In the middle of a polisher's wet basin, this fixed part joins the basin to the spindle housing and holds the shaft seal, and whatever passes the seal must be led away before it reaches the bearing below. Heights are from the spindle housing's top, which is 80 mm across and tapped M4 at four places on a 71 mm circle: the spindle is 38 mm thick up to 9 mm, and 60 mm above that; the seal measures 60 × 85 × 8 mm, with its top at 23.5 mm; the basin's 3 mm collar, with a 124 mm hole and 150 mm of room inside its wall, lies at 14 mm on an O-ring of 130 × 3 mm, under a clamp ring with six M4 screws on a 112 mm circle; a turning slinger's lip, 98 mm inside, hangs down to 21.5 mm; and a 6 mm drip tube leaves to the left. It meets silica slurry at pH 10, and 120 are needed a year.

Slurry at pH 10 and 120 pieces a year point to PVC, turned and milled from a sawn slug.

A skirt reaches 8 mm down over the housing with 0.1 mm of play, which centres the seal on the spindle. The ledge for the basin is 142 mm across, and its groove, 2.3 mm deep, squeezes the O-ring by (3 − 2.3) / 3 = 23%. Inside the ledge a step rises level with the collar's top. The clamp ring stops on it, so hard tightening cannot squeeze the O-ring further.

Water that passes the seal drips off the edge of the spindle's 60 mm head. A gutter 3 mm deep lies under that edge, and the dam inside it keeps the water from the bearing. A 4 mm hole falls at 10° from the gutter to a socket for the drip tube.

The clamp ring's holes are blind, and the screws into the housing lie under the seal, so neither gives basin water a way down. Nylon washers under the heads of the screws into the housing close their holes to water that has passed the seal.

CAD program (CadQuery, mm):

```python
"""Seal carrier. Heights are over the bench; the spindle housing's top, from which the brief counts, is at QUILL_TOP = 217."""

import math
import cadquery as cq

QUILL_D = 80
QUILL_TOP = 217
CARRIER_D, CARRIER_LOW, CARRIER_FLOOR, CARRIER_LEDGE, CARRIER_TOP = 142, 209, 225, 231, 240.5
CARRIER_BORE, CARRIER_CHAMBER, CARRIER_NECK_D, CARRIER_STEP_D, CARRIER_PLAY = 42, 81, 96, 120, 0.1
DAM_TOP, LEAK_GUTTER = 224, (47, 62, 3)  # what passes the seal drips off the spindle's head into this gutter: bore, outside, depth
WEEP_Z, WEEP_FALL, WEEP_SOCKET = 222.5, 10, (6.1, 30, 12)  # the hole leaves the gutter to the left; the tube's socket: bore, how far along, length
WEEP_TUBE = (6, 4)
CARRIER_SCREW_R = 35.5
BASIN_SEAL_GROOVE = (130, 138, 2.3)
BASIN_SCREWS = (56, 6, 30)
BASIN_TAPPED = 14
BASIN_T = 3
COLLAR_TOP = CARRIER_LEDGE + BASIN_T
CLEAR = {3: 3.4, 4: 4.5, 5: 5.5, 6: 6.6, 8: 9}
PITCH = {3: 0.5, 4: 0.7, 5: 0.8, 6: 1, 8: 1.25, 10: 1.5}
CORE = {3: 2.5, 4: 3.3, 5: 4.2, 6: 5, 8: 6.8, 10: 8.5}
SEAL_OD = 85  # outer diameter, and this part's bore for it
SEAL_W = 8  # width


def sin(degrees):
    return math.sin(math.radians(degrees))


def cos(degrees):
    return math.cos(math.radians(degrees))


ON_WEEP = cq.Location(cq.Plane((-LEAK_GUTTER[1] / 2, 0, WEEP_Z), (0, 1, 0), (-cos(WEEP_FALL), 0, -sin(WEEP_FALL))))


def turned(*points):
    """A round piece from its half section: (radius, height)."""
    return cq.Workplane("XZ").polyline(points).close().revolve(360, (0, 0, 0), (0, 1, 0))


def tapped(d, depth):
    """A blind tapped hole, down from z = 0, drilled three pitches deeper."""
    floor = -depth - 3 * PITCH[d]
    return turned((0, 0), (d / 2, 0), (d / 2, -depth), (CORE[d] / 2, -depth), (CORE[d] / 2, floor), (0, floor - 0.3 * CORE[d]))


def drilled(d, depth):
    """A blind hole, down from z = 0, that ends in the drill's point."""
    return turned((0, 0), (d / 2, 0), (d / 2, -depth), (0, -depth - 0.3 * d))


def tube(bore, outside, length):
    return cq.Workplane("XY").circle(outside / 2).circle(bore / 2).extrude(length)


r, step, neck, seat, chamber, bore = CARRIER_D / 2, CARRIER_STEP_D / 2, CARRIER_NECK_D / 2, SEAL_OD / 2, CARRIER_CHAMBER / 2, CARRIER_BORE / 2
register, seal_low, gutter = (QUILL_D + CARRIER_PLAY) / 2, CARRIER_TOP - SEAL_W, LEAK_GUTTER[1] / 2
carrier = turned(
    (bore, QUILL_TOP), (register, QUILL_TOP), (register, CARRIER_LOW + 0.5), (register + 0.5, CARRIER_LOW), (r - 0.5, CARRIER_LOW), (r, CARRIER_LOW + 0.5),
    (r, CARRIER_LEDGE), (step, CARRIER_LEDGE), (step, COLLAR_TOP), (neck, COLLAR_TOP), (neck, CARRIER_TOP), (seat + 0.3, CARRIER_TOP),
    (seat, CARRIER_TOP - 0.8), (seat, seal_low), (chamber, seal_low), (chamber, CARRIER_FLOOR), (gutter, CARRIER_FLOOR), (gutter, DAM_TOP), (bore, DAM_TOP),
)
carrier = carrier.cut(tube(*LEAK_GUTTER).translate((0, 0, DAM_TOP - LEAK_GUTTER[2])))

# the weep hole, and the telltale tube's socket
weep_end = ON_WEEP * cq.Location((0, 0, sum(WEEP_SOCKET[1:])))
carrier = carrier.cut(cq.Workplane(obj=drilled(WEEP_TUBE[1], sum(WEEP_SOCKET[1:]) + WEEP_TUBE[1]).val().moved(weep_end)))
carrier = carrier.cut(cq.Workplane(obj=drilled(WEEP_SOCKET[0], WEEP_SOCKET[2]).val().moved(weep_end)))

carrier = carrier.cut(
    cq.Workplane("XY", origin=(0, 0, QUILL_TOP))
    .polarArray(CARRIER_SCREW_R, 45, 360, 4)
    .circle(CLEAR[4] / 2)
    .extrude(CARRIER_FLOOR - QUILL_TOP)
)
carrier = carrier.cut(tube(*BASIN_SEAL_GROOVE).translate((0, 0, CARRIER_LEDGE - BASIN_SEAL_GROOVE[2])))

screw_r, screws, screw_start = BASIN_SCREWS
basin_hole = tapped(4, BASIN_TAPPED).val()
carrier = carrier.cut(
    cq.Workplane("XY", origin=(0, 0, COLLAR_TOP))
    .polarArray(screw_r, screw_start, 360, screws)
    .eachpoint(lambda place: basin_hole.moved(place))
)

result = carrier
```
